Background: on a powered glove, hollow plastic blocks stand on the back of each finger. This part sits inside the glove and holds one block to the cloth. 240,000 are needed a year.

Datum: middle of the block's underside; Y along the finger, Z up.

- The cloth is 2 mm thick below Z = 0, and has three slots, 8 mm across the finger by 3 mm, at Y = 0 and ±6.4. It must be gripped firmly.
- The block's floor has two windows 8.2 mm wide, from Y = ±6.2 to ±7.9. Outside them are sills with their tops at Z = 3.8.
- A blind slot at Y = 0 is 8.2 by 1.1 mm and 1.2 mm deep.
- An air fitting passes above Z = 5.5.
- The block may push along the finger with 16 N either way, on the air fitting's axis at Z = 10.
- Stay within Y = ±9 and 14 mm of width. A soft lining goes underneath, next to the skin.
- Assembly is by pressing the block down, with no tool inside it.

The block has to go on with one press, so two snap legs do the holding down and a separate key takes the 16 N. The key is 1 mm thick in the 1.1 mm slot. It touches after 0.05 mm, while the legs have 0.1 mm to the sills, so the push never bears on them sideways. On 8 mm² of key it is 2 MPa in shear. Bending is worse: at the top of the key's flat flank the push is 0.9 mm above the 1 mm neck, which makes 16 × 0.9 / (8 × 1² / 6) = 11 MPa, well under the 40 MPa or so at which ABS yields.

The push also tips the block, since it acts 10 mm up, and one leg must hold against that. Taken about the block's middle, it pulls with 16 × 10 / 7.9 = 20 N, about 0.8 mm outside the middle of the leg. That makes 20 / (8 × 0.9) + 20 × 0.8 / (8 × 0.9² / 6) = 18 MPa, which the leg also bears.

Each leg is 8 mm wide and tapers from 1.15 to 0.9 mm. Its barb catches 0.45 mm of sill. Bending that far over 5.1 mm strains the root by 1.5 × 1.15 × 0.45 / 5.1² = 3% at most, which ABS takes for a snap made once.

The plate is 12 by 17.4 mm and 1.6 mm thick. Its top is at Z = -1.3, which squeezes the cloth by 0.7 mm. Corners of 4 mm radius and a rounded lower edge keep it from pressing through the lining.

At this volume it is injection moulded. The barbs' undersides face away from the mould's pull, so slides from the ends form them.

CAD program (CadQuery, mm):

```python
"""Anchor foot."""

import math
import cadquery as cq

CLOTH = 2  # knit-faced neoprene
SILL_H = 3.8
DRAFT = 1
CATCHES = {"inlet": (11.2, 17.8), "block": (1.1, 16.9), "cap": (1.1, 7.7)}
LEG_W, LEG_T, LEG_PLAY, LEG_BARB, LEG_HEAD = 8, 1.1, 0.1, 0.45, 1.1
LEG_TIP_T = 0.9
FOOT_KEY_T, FOOT_KEY_ROOT, FOOT_KEY_H = 1, 1.6, 1
FOOT_W = 12
FOOT_T = 1.6
FOOT_R = 4
FOOT_TOE = 0.8
SQUEEZE = 0.7


def tan(degrees):
    return math.tan(math.radians(degrees))


def span(kind):
    """How far apart the sills are that a foot catches on."""
    return CATCHES[kind][1] - CATCHES[kind][0]


FOOT_TOP = SQUEEZE - CLOTH


def foot_plate(outline):
    """A plate inside the cloth, smooth toward the skin, under a floor that stands on z = 0."""
    return (
        cq.Workplane("XY", origin=(0, 0, FOOT_TOP))
        .placeSketch(outline)
        .extrude(-FOOT_T, taper=DRAFT)
        .faces("<Z")
        .edges()
        .fillet(0.8)
    )


kind = "block"
length = span(kind) + 2 * FOOT_TOE

face, key, lean = span(kind) / 2 - LEG_PLAY, FOOT_KEY_T / 2, (SILL_H + LEG_HEAD - FOOT_TOP) * tan(DRAFT / 2)
back, tip, top, root = face - LEG_TIP_T, face + LEG_PLAY + LEG_BARB, SILL_H + LEG_HEAD, FOOT_TOP - 0.2
outline = cq.Sketch().rect(FOOT_W, length).vertices().fillet(FOOT_R)

side = (
    cq.Workplane("YZ")
    .polyline([
        (0, root), (face + 0.35, root), (face + 0.35, FOOT_TOP), (face, FOOT_TOP), (face, SILL_H), (tip, SILL_H), (tip - 0.01, SILL_H + 0.2), (face, top),
        (back + 0.3, top), (back, top - 0.4), (face - LEG_T - lean, FOOT_TOP), (FOOT_KEY_ROOT / 2, FOOT_TOP), (key, -2 * LEG_PLAY), (key - 0.01, FOOT_KEY_H - 0.3),
        (key - 0.2, FOOT_KEY_H), (0, FOOT_KEY_H),
    ])
    .mirrorY()
    .extrude(LEG_W, both=True)
    .edges(cq.selectors.BoxSelector((-1, -face - 0.01, FOOT_TOP - 0.01), (1, face + 0.01, FOOT_TOP + 0.01)))
    .fillet(0.3)
)
front = (
    cq.Workplane("XZ")
    .polyline([(0, root), (LEG_W / 2, root), (LEG_W / 2 - lean, top - 0.6), (LEG_W / 2 - 0.5, top), (0, top)])
    .mirrorY()
    .extrude(length, both=True)
)

result = side.intersect(front).union(foot_plate(outline))
```
